Datum: the front face of the wrist body; positive is forward, toward the gripper.

- Holds the bearings on which a robot's gripper rolls without end.
- Wrist body: a block 92 × 104 mm with a 66 mm bore, open for 115 mm behind the datum.
- Roll shaft: 30 mm journals in two sealed 6006 bearings (30 × 55 × 13), at −36 to −23 mm and 0 to 13 mm. Its 82 mm flange begins at 17 mm. A spacer of 37 mm and a locknut of 45 mm turn with it.
- A slip ring, 54.9 mm outside, ends at −56 mm. Its stator must be held here, over at least 12 mm.
- Load: 4.5 kN on the front bearing and 4.1 kN the other way on the rear one, with 30 kg in the jaws.
- The unit slides in from the front, fully assembled. Rain and washing. 40 a year.

The bearings are only 36 mm apart and load each other hard, so both seats belong in one piece that is bored in line. I turn it from 6061 bar as a sleeve, which takes shaft, bearings and slip ring on the bench and then slides into the wrist.

The sleeve is 65.96 mm outside and 71 mm long, a close fit in the 66 mm bore. Round the rear bearing 5.5 mm of wall remain, backed by the body; the front one sits in the thicker collar. At 4.5 kN the front seat sees 4,500 / (55 × 13) = 6.3 MPa.

Between the N7 seats the bore narrows to 48 mm, a shoulder for both outer rings that clears the spacer. The rear end opens to 55.2 mm and holds 15 mm of the slip ring's stator in retaining compound.

The collar, 90 mm across, stops it against the body, and its front tapers to 80 mm, 2 mm short of the shaft's flange. Three radial M5 screws hold it where the wall is 9 mm thick.

Bare, the collar would meet the body metal to metal, and the screw holes lead to the sleeve's fit, whose 0.04 mm of play would let rain and washing creep back to the slip ring. So I bed the collar's rear face and the three screw heads on liquid gasket when the unit goes in, and afresh each time it has been out; at the open front, the bearing's own seal keeps water out.

CAD program (FreeCAD, mm):

```python
"""Wrist nose. z points forward along the roll axis, x to the left and y up; the brief's datum lies at z = 85."""

import FreeCAD as App
import Part
from FreeCAD import Vector

ROLL_THREAD = 41
NOSE_SLEEVE = 14
WRIST_SPAN = (-40, 85)
WRIST_BORE = 66
NOSE_END = 100
ROLL_BEARINGS = (49, 85)
N7 = -0.024
X, Y, Z = Vector(1, 0, 0), Vector(0, 1, 0), Vector(0, 0, 1)

front = WRIST_SPAN[1]
lead = 0.5
sleeve = (WRIST_BORE - 0.04) / 2
seat = (55 + N7) / 2
shoulder = ROLL_BEARINGS[0] + 13.1

# Half section (radius, z), with a lead-in chamfer on each square outer edge
profile = [
    (sleeve - lead, NOSE_SLEEVE),
    (sleeve, NOSE_SLEEVE + lead),
    (sleeve, front),
    (45 - lead, front),
    (45, front + lead),
    (45, front + 5),
    (40, NOSE_END),
    (seat + lead, NOSE_END),
    (seat, NOSE_END - lead),
    (seat, ROLL_BEARINGS[1]),
    (24 + lead, ROLL_BEARINGS[1]),
    (24, ROLL_BEARINGS[1] - lead),
    (24, shoulder + lead),
    (24 + lead, shoulder),
    (seat, shoulder),
    (seat, ROLL_THREAD),
    (27.6, ROLL_THREAD - 2),
    (27.6, NOSE_SLEEVE + lead),
    (27.6 + lead, NOSE_SLEEVE),
]
points = [Vector(r, 0, z) for r, z in profile]
section = Part.Face(Part.makePolygon(points + points[:1]))
part = section.revolve(Vector(0, 0, 0), Z, 360)

# Tapped M5 holes, right through the sleeve
# their heads and the collar's rear face are bedded on liquid gasket
holes = [Part.makeCylinder(5 / 2, 11, way * (WRIST_BORE / 2) + Z * 73.5, way * -1) for way in (Y, Y * -1, X * -1)]

result = part.cut(holes)
Part.show(result)
```
